We need the piece that holds a robot's drive-wheel axle in its suspension arm. The axle is 16 mm across with a flat 6.5 mm below its centre, and lies in an open-bottomed seat 38 mm long. The arm's underside stops 0.3 mm short of the flat, so your piece bears on the axle first. The arm has four M6 threads, 11 mm either way along the axle from the seat's middle and 16 mm either way across it.

The motor's peak torque of 15 N m tries to turn the axle in the seat. The wheel's brake begins 2 mm beyond the seat's outer end. Ahead of the axle the arm's underside stays flat for only 25 mm; below there is 20 mm of room. Damp floors, occasional disinfectant. 400 a year.

The cap has to press on the flat hard enough that 15 N m cannot tip the axle. The flat is 9.3 mm wide, so each edge is 4.7 mm from the centre. Four screws at 2 kN each hold 8,000 N × 4.7 mm = 37 N m.

That clamp bends the cap between flat and screws: 4,000 N × 11.3 mm over 38 × 6²/6 = 228 mm³ gives 198 MPa. S235 steel, 6 mm thick, carries it; 5 mm would pass its yield. The screws therefore need a set, light torque and threadlocker.

The outline is 38 × 48 mm, flush with the seat's ends and inside the arm's flat underside, with 4 mm corners. Four 6.6 mm holes clear the screws. A flat plate needs only laser cutting; it is tumbled and zinc plated against damp.

The model, in OpenSCAD:

```openscad
// Axle cap.

$fn = 96;

ROCKER_W = 38;
ROCKER_HUB = 24;
AXLE_CAP_T = 6;
AXLE_CAP_SCREWS = four(11, 16);

eps = 0.01;

function four(x, y, about = [0, 0]) =
    [for (j = [-1, 1], i = [-1, 1]) [about[0] + i * x, about[1] + j * y]];

// A flat piece with through holes of diameter d at the given points.
module plate(thickness, points, d) {
    difference() {
        linear_extrude(height = thickness)
            children();
        for (p = points)
            translate([p[0], p[1], -eps])
                cylinder(d = d, h = thickness + 2 * eps);
    }
}

module oblong(width, depth, radius) {
    offset(r = radius)
        square([width - 2 * radius, depth - 2 * radius], center = true);
}

plate(AXLE_CAP_T, AXLE_CAP_SCREWS, 6.6)
    oblong(ROCKER_W, 2 * ROCKER_HUB, 4);
```
